One part must serve as left and right wall of a microplate stacker's frame, 1,000 a year, in a machine limited to 12.5 kg. With y from the front bulkhead's rear face and z from the base plate's top, its edges meet the base (fixing points y 36 and 204), the front bulkhead (z 20, 108, 134 and 168), the rear bulkhead at y 240 (z 20 and 108) and magazine seats that stand at z 120 from y 11 back (y 32, 94, 149 and 211), all 3 mm inside its outer face; that face takes the housing at (16, 114), (37, 114), (60, 8) and (188, 8) and a lock block at (181, 115) and (226, 115). The front bulkhead is cut open from z 95 to 141, and each side plate must carry 6 N m of arm load past that gap. Cable mounts 12.5 mm square stick inside at z 11.

The arm's load decides the front end. I let it rise past the bulkhead's opening as a strap 10 mm deep, which stops 1 mm short of the magazine seat. The corner at its foot has only 1 mm radius, because a larger one would run under the seat.

The plate is 6 mm 6061-T6, laser-cut, then drilled and tapped in a jig and anodised. An M3 thread in its edge keeps 1.5 mm of metal on each side. At the strap's threads that leaves 3 mm in all, so 6 N m gives 6000 / (3 x 10² / 6) = 120 MPa, under half of the alloy's yield strength.

Edge threads lie at mid-thickness and the holes in the face go right through, so the same plate fits left and right.

Two windows of 86 x 78 mm save about 0.2 kg a plate. The 18 mm strip below them still holds the cable mounts.

CAD program (build123d, mm):

```python
"""Side plate, in its place on the machine's right: the brief's y 0 and z 0 are y 24 and z 14 here."""

from build123d import *

NEST_L = 128.4
NEST_YS = (-91, -181)
FOOT_H = 10
HOUSING_X = 80
SHEET = 1.5
SOFFIT_Z = 71
TAIL_Y = 330
GATE_Z = 155
SOCKET_Y = 308
USB_X = -20
USB_HOLES = [(10.5, 0), (-10.5, 0)]
FLOOR_Z, PLATE_T, SIDE_TOP, FRONT_Y, REAR_Y, SILL_Z, SPINE_Z, POST_T = 14, 6, 134, 24, 264, 94.5, 109, 8
OUTER_X = HOUSING_X - SHEET
INNER_X, EDGE_X = OUTER_X - PLATE_T, OUTER_X - PLATE_T / 2
TOWER_Y, DECK_Z = FRONT_Y - PLATE_T, SPINE_Z + PLATE_T
BRACE_Y = 34
BRACE_TOP = 192
WINDOW_YS = (92, 196)
BOARD_T = 1.6
BOARD_Z = 240
BOARD_GAP = 5
BOARD_HOLES = [(0, -11), *[(u, v) for u in (-61, 61) for v in (-50, 50)]]
MAGAZINE_YS = (87, 204)
WALL_Y = 47.6
FRAME_X = 77
BOSS_X = 81
STUD_Z = 169
HANDLE_Z = 556
HANDLE_W = 17
SLEEVE = 0.6
BAR_W = 18
BAR_T = 2
BAR_Z = HANDLE_Z - HANDLE_W / 2 - SLEEVE - BAR_W / 2
HEEL_Z = 165.5
DOG_GAP = 0.8
CAM_X = 73
CAM_Z = 151
CAM_D = 7.94
CAM_YS = (35, 275.5)
CAM_FLAG_R = 14
CAM_SPACER = 23
COUPLING_L = 16
COUPLING_HUB = 5
SEAT_BAR_Z = 143
LOCK_FRONT = (92, 77, 164.5)
GUIDE_H = 10
SHAFT_FLAT = 0.5
POST_Y = sum(MAGAZINE_YS) / 2
LIFT_RAIL_Y = POST_Y - POST_T / 2 - MAGAZINE_YS[0]
LIFT_NUT_Z = 44.5
LIFT_BLOCK_Z = 34
FORK_Z = 51
FORK_T = 2
LIFT_FLAG_X = 18
LIFT_HOME = 1
ARM_HOME = 5
BELT_X = 20
BELT_Z = 120
IDLER_Y = -5
DRIVE_Y = 314
CLAMP_Y = 7
CARRIER_BLOCK_Y = 12
FLAG_X = -20
BRIDGE_Z = DECK_Z + GUIDE_H
BRIDGE_T = 6
ARM_SCREW = (-34, -3.5)
ARM_BLOCK_Z = 264
SHELF_Z = 287
ARM_FLAG_X = -44
WRIST_CENTRES = 71.6
WRIST_BELT_Z = 254
WRIST_MOTOR_Z = 260
EAR_X = 40
EAR_Y = -34
WRIST_Y = -171
BEAM_Z, BEAM_TOP, POSTS, POST_H = 237, 249, ((-7, -55), (7, -55), (0, -139)), 38
LINK_Z = 222
BOX_X = 34
BOX_Y = 41
BOX_TOP = 230
BOX_COVER = 2
FINGER_Y = 45
FINGER_HOLES = ((-6, 196), (-6, 186), (16, 186))
BRACKET_X = 8.5
OVAL_Z = 211
WRIST_MOTOR_Y = WRIST_Y + WRIST_CENTRES
UP, DOWN, RIGHT, LEFT, BACK, FORE = (0, 0, 1), (0, 0, -1), (1, 0, 0), (-1, 0, 0), (0, 1, 0), (0, -1, 0)
SIDES = (1, -1)
CUT = Mode.SUBTRACT
UNDER = (Align.CENTER, Align.CENTER, Align.MAX)


def at(x, y, z, out=UP, x_dir=None):
    return Plane((x, y, z), x_dir=x_dir, z_dir=out).location


HERE, HALF_TURN = Location(), Rot(Z=180)
MAGAZINES = [Pos(Y=y) for y in MAGAZINE_YS]
FLANKS = [m * turn for m in MAGAZINES for turn in (HERE, HALF_TURN)]
LIFTS = [MAGAZINES[0], MAGAZINES[1] * HALF_TURN]
GRIPPER = Pos(Y=NEST_YS[0])
JAWS = [GRIPPER, GRIPPER * HALF_TURN]
CAMS = [Pos(CAM_X, 0, CAM_Z), Pos(-CAM_X, 0, CAM_Z) * Rot(Y=180)]
CAM_MOTORS = [c * at(0, REAR_Y + PLATE_T + CAM_SPACER, 0, FORE, LEFT) for c in CAMS]
COUPLINGS = [c * at(0, CAM_YS[1] - COUPLING_HUB, 0, BACK, LEFT) for c in CAMS]
COUPLING_BORES = ((CAM_D, COUPLING_HUB / 2), (4, COUPLING_L - COUPLING_HUB / 2))
PULLEYS = [Pos(BELT_X, DRIVE_Y, BELT_Z), at(0, WRIST_MOTOR_Y, WRIST_BELT_Z, DOWN, RIGHT)]
BOARD = at(0, REAR_Y + PLATE_T + BOARD_GAP, BOARD_Z, BACK, LEFT)
SENSORS = [*[at(-LIFT_FLAG_X, POST_Y - s * POST_T / 2, LIFT_NUT_Z + LIFT_HOME, (0, -s, 0), LEFT) for s in SIDES],
           at(FLAG_X, 316, DECK_Z, UP, LEFT), at(ARM_FLAG_X, TOWER_Y, BEAM_TOP + 12.5 + ARM_HOME, FORE, LEFT)]
PLATE_SENSOR = at(32, TOWER_Y, GATE_Z + 12, FORE, RIGHT)


def square(u, v, across, along=None):
    """The four corners of a hole pattern."""
    return [(u + i * across / 2, v + j * (along or across) / 2) for i in SIDES for j in SIDES]


SCREWS = {
    "sides": ("Cap screw M3x10", [at(s * EDGE_X, y, FOOT_H, DOWN) for s in SIDES for y in (60, 228)]),
    "post": ("Cap screw M3x10", [at(x, POST_Y, FOOT_H, DOWN) for x in (-26, 18)]),
    "front bulkhead": ("Button screw M3x12", [at(s * EDGE_X, TOWER_Y, z, FORE) for s in SIDES for z in (34, 122, 148, 182)]),
    "rear bulkhead": ("Button screw M3x12", [at(s * EDGE_X, REAR_Y + PLATE_T, z, BACK) for s in SIDES for z in (34, 122)]),
    "spine": ("Button screw M3x12", [at(x, POST_Y, DECK_Z) for x in (-13, 20)]),
    "sills": ("Cap screw M3x20", [at(x, 0, SILL_Z, DOWN) for x in (-11, 20)], [Pos(Y=FRONT_Y - 3), Pos(Y=REAR_Y + 3)]),
    "board": ("Button screw M3x12", [BOARD * Pos(u, v, BOARD_T) for u, v in BOARD_HOLES]),
    "panel foot": ("Button screw M3x6", [at(s * 50, 277, FLOOR_Z + SHEET) for s in SIDES]),
    "panel top": ("Black screw M3x8", [at(x, TAIL_Y, SPINE_Z + 3, BACK) for x in (-29, -11)]),
    "usb": ("Button screw M2.5x4", [at(USB_X + x, SOCKET_Y, SOFFIT_Z, DOWN) for x, _ in USB_HOLES]),
    "housing": ("Black screw M3x8", [at(s * HOUSING_X, y, 128, (s, 0, 0)) for s in SIDES for y in (40, 61)]),
    "housing side": ("Black screw M3x8", [at(HOUSING_X, y, 22, RIGHT) for y in (84, 212)]),
    "front cover": ("Tapping screw 4.2x16", [at(s * 75, FRONT_Y, z, BACK) for s in SIDES for z in (200, 345)]),
    "rear cover": ("Tapping screw 4.2x16", [at(s * 73, REAR_Y, z, FORE) for s in SIDES for z in (227, 317)]),
    "lift sensors": ("Button screw M3x5", [s * Pos(10, 0, 1.5) for s in SENSORS[:2]]),
    "carrier sensor": ("Button screw M3x6", [SENSORS[2] * Pos(10, 0, 1.5)]),
    "arm sensor": ("Button screw M3x6", [SENSORS[3] * Pos(10, 0, 1.5)]),
    "plate sensor": ("Button screw M3x12", [PLATE_SENSOR * Pos(s * 5, 2, 7) for s in SIDES]),
    "lift motors": ("Cap screw M3x8", [at(x, y, FOOT_H, DOWN) for m in MAGAZINE_YS for x, y in square(0, m, 31)]),
    "lift rails": ("Cap screw M3x8", [o * at(0, LIFT_RAIL_Y - 3, z + k, FORE) for o, z in zip(LIFTS, (22, 42)) for k in (0, 60)]),
    "lift block": ("Cap screw M3x8", [at(x, LIFT_RAIL_Y - GUIDE_H - 5.5, z, FORE) for x, z in square(0, LIFT_BLOCK_Z, 15, 10)], LIFTS),
    "lift nut": ("Cap screw M3x12", [at(0, s * 8, FORK_Z + FORK_T) for s in SIDES], LIFTS),
    "fork": ("Cap screw M3x8", [at(0, 30, FORK_Z + FORK_T)], LIFTS),
    "carrier guide": ("Cap screw M3x8", [at(0, y, DECK_Z + 3) for y in (-1, 19, 119, 219, 319)]),
    "carrier motor": ("Button screw M2.5x10", [at(x, y, DECK_Z) for x, y in square(BELT_X, DRIVE_Y, 23)]),
    "bridge": ("Countersunk screw M3x8", [at(x, y, BRIDGE_Z + BRIDGE_T - 0.5) for x, y in square(0, CARRIER_BLOCK_Y, 15, 16)]),
    "idler": ("Button screw M3x25", [at(BELT_X, IDLER_Y, BELT_Z + 4.5)]),
    "belt clamp": ("Button screw M3x12", [at(BELT_X + 0.5, CLAMP_Y, BRIDGE_Z + BRIDGE_T)]),
    "rails": ("Button screw M3x25", [at(s * (NEST_L / 2 + SHEET), y, BRIDGE_Z + 3, (s, 0, 0)) for s in SIDES for y in (-5, 6)]),
    "ears": ("Button screw M3x16", [at(s * EAR_X, EAR_Y + 5, BRIDGE_Z + 3, (-s, 0, 0)) for s in SIDES]),
    "strips": ("Button screw M2.5x10", [at(s * (NEST_L / 2 + SHEET), y + k * 27, 125, (s, 0, 0)) for s in SIDES for y in NEST_YS for k in SIDES]),
    "pulley": ("Set screw M3x4", [at(6, 0, 7, RIGHT)], PULLEYS),
    "seat": ("Button screw M3x16", [at(EDGE_X, s * 31, SEAT_BAR_Z) for s in SIDES], FLANKS),
    "cam motor": ("Cap screw M2.5x30", [at(0, s * 14, -1.5, DOWN) for s in SIDES], CAM_MOTORS),
    "cam flag": ("Cap screw steel M3x16", [at(1.5 - CAM_FLAG_R, REAR_Y - 4.5, 0, LEFT)], CAMS),
    **{name: (f"Set screw M3x{length}", [at(d / 2 - SHAFT_FLAT + length, 0, z, RIGHT)], COUPLINGS)
       for name, length, (d, z) in zip(("shaft hub", "motor hub"), (4, 6), COUPLING_BORES)},
    "front blocks": ("Countersunk screw M3x20", [at(s * LOCK_FRONT[0], MAGAZINE_YS[0] + k * 8, 139, (s, 0, 0)) for s in SIDES for k in SIDES]),
    "rear blocks": ("Button screw M3x16", [at(s * INNER_X, y, 129, (-s, 0, 0)) for s in SIDES for y in (205, 250)]),
    "wall": ("Cap screw M3x8", [at(FRAME_X - 3, y, 181, RIGHT) for y in (-36, 0, 36)], FLANKS),
    "stud": ("Cap screw M4x5", [at(BOSS_X, 0, STUD_Z, RIGHT)], FLANKS),
    "dog": ("Set screw M4x8", [at(74.1, s * 17, HEEL_Z + DOG_GAP - 8, DOWN) for s in SIDES], FLANKS),
    "cross bar": ("Pan screw M4x6", [at(s * 61.5, -WALL_Y - BAR_T, BAR_Z, FORE) for s in SIDES], MAGAZINES),
    "arm guide": ("Cap screw M3x8", [at(0, TOWER_Y - 3, z, FORE) for z in (170, 230, 290)]),
    "arm block": ("Cap screw M3x16", [at(x, TOWER_Y - GUIDE_H - 13.5, z, FORE) for x, z in square(0, ARM_BLOCK_Z, 15, 16)]),
    "arm nut": ("Cap screw M3x16", [at(ARM_SCREW[0] + s * 8, ARM_SCREW[1], BEAM_TOP + 12.5) for s in SIDES]),
    "arm motor": ("Countersunk screw M3x12", [at(x, y, SHELF_Z, DOWN) for x, y in square(*ARM_SCREW, 31)]),
    "shelf": ("Button screw M3x12", [at(ARM_SCREW[0] + s * 9, FRONT_Y, SHELF_Z + POST_T / 2, BACK) for s in SIDES]),
    "beam": ("Cap screw M4x16", [at(0, y, BEAM_Z + 4.5, DOWN) for y in (-9, 2)]),
    "wrist motor": ("Cap screw M2.5x20", [at(x, y, WRIST_MOTOR_Z - 16.5, DOWN) for x, y in square(0, WRIST_MOTOR_Y, 23)]),
    "wrist pulley": ("Set screw M3x4", [at(0, WRIST_Y + 9.5, WRIST_BELT_Z + 7, BACK)]),
    "arm cover": ("Cap screw M3x8", [at(x, y, BEAM_TOP + POST_H + 2) for x, y in POSTS]),
    "link": ("Button screw M3x35", [at(s * 9, 11 - BOX_Y, LINK_Z, BACK) for s in SIDES], [GRIPPER]),
    "box covers": ("Black screw M3x8", [at(s * (BOX_X + BOX_COVER), k * 35, LINK_Z, (s, 0, 0)) for s in SIDES for k in SIDES], [GRIPPER]),
    "bracket": ("Button screw M2.5x8", [at(-28, s * 24, BOX_TOP) for s in SIDES], [GRIPPER]),
    "grip motor": ("Button screw M2.5x4", [at(BRACKET_X + 1.5, s * 14, OVAL_Z, RIGHT) for s in SIDES], [GRIPPER]),
    "grip cam": ("Set screw M3x3", [at(0, 0, OVAL_Z + 4.5)], [GRIPPER]),
    "finger": ("Cap screw M3x8", [at(x, -FINGER_Y - SHEET, z, FORE) for x, z in FINGER_HOLES], JAWS),
}
CLEARANCE = {2: 2.4, 2.5: 2.9, 3: 3.4, 4: 4.5, 4.2: 4.5}


def screw_size(kind):
    return [float(n) for n in kind.split()[-1].lstrip("M").split("x")]


def seats(group, origin=HERE):
    """Where the heads of a group of screws bear, as seen from an origin."""
    _, places, origins = (*SCREWS[group], [HERE])[:3]
    return [origin.inverse() * o * p for o in origins for p in places]


def bore(places, d, depth):
    with Locations(*places):
        Cylinder(d / 2, depth, align=UNDER, mode=CUT)


def clear(*groups, origin=HERE, sunk=0, play=0):
    """Clearance holes for groups of screws, counterbored if sunk."""
    for group in groups:
        kind = SCREWS[group][0]
        d, length = screw_size(kind)
        bore(seats(group, origin), CLEARANCE[d] + play, length)
        with Locations(*[seat * Pos(Z=sunk) for seat in seats(group, origin)]):
            if kind.startswith("Countersunk"):
                Cone(0, 3.4 + sunk, 3.4 + sunk, align=UNDER, mode=CUT)
            elif sunk:
                Cylinder(d + play / 2, sunk, align=UNDER, mode=CUT)


def tap(*groups, origin=HERE, past=2):
    """Tapped holes that end past the screws' tips."""
    for group in groups:
        d, length = screw_size(SCREWS[group][0])
        bore(seats(group, origin), d, length + past)


def side(x):
    return Plane.YZ.offset(x)


def outline(*corners, mode=Mode.ADD):
    """A polygon in the open sketch; a corner's third number is its radius."""
    face = Face(Wire.make_polygon([c[:2] for c in corners]))
    for u, v, r in (c for c in corners if len(c) == 3):
        face = face.fillet_2d(r, [face.vertices().sort_by_distance((u, v, 0))[0]])
    add(face, mode=mode)


with BuildPart() as p:
    with BuildSketch(side(INNER_X)):  # its front end rises past the gate and braces the arm's tower
        outline((FRONT_Y, FLOOR_Z), (REAR_Y, FLOOR_Z), (REAR_Y, SIDE_TOP), (BRACE_Y, SIDE_TOP, 1), (BRACE_Y, BRACE_TOP - 5),
                (BRACE_Y - 3, BRACE_TOP), (FRONT_Y, BRACE_TOP))
        with Locations(*[(y, 71) for y in WINDOW_YS]):
            RectangleRounded(86, 78, 8, mode=CUT)
    extrude(amount=PLATE_T)
    tap("front bulkhead", past=4)
    tap("sides", "rear bulkhead", "seat", "housing", "housing side")
    clear("rear blocks")

result = p.part
```
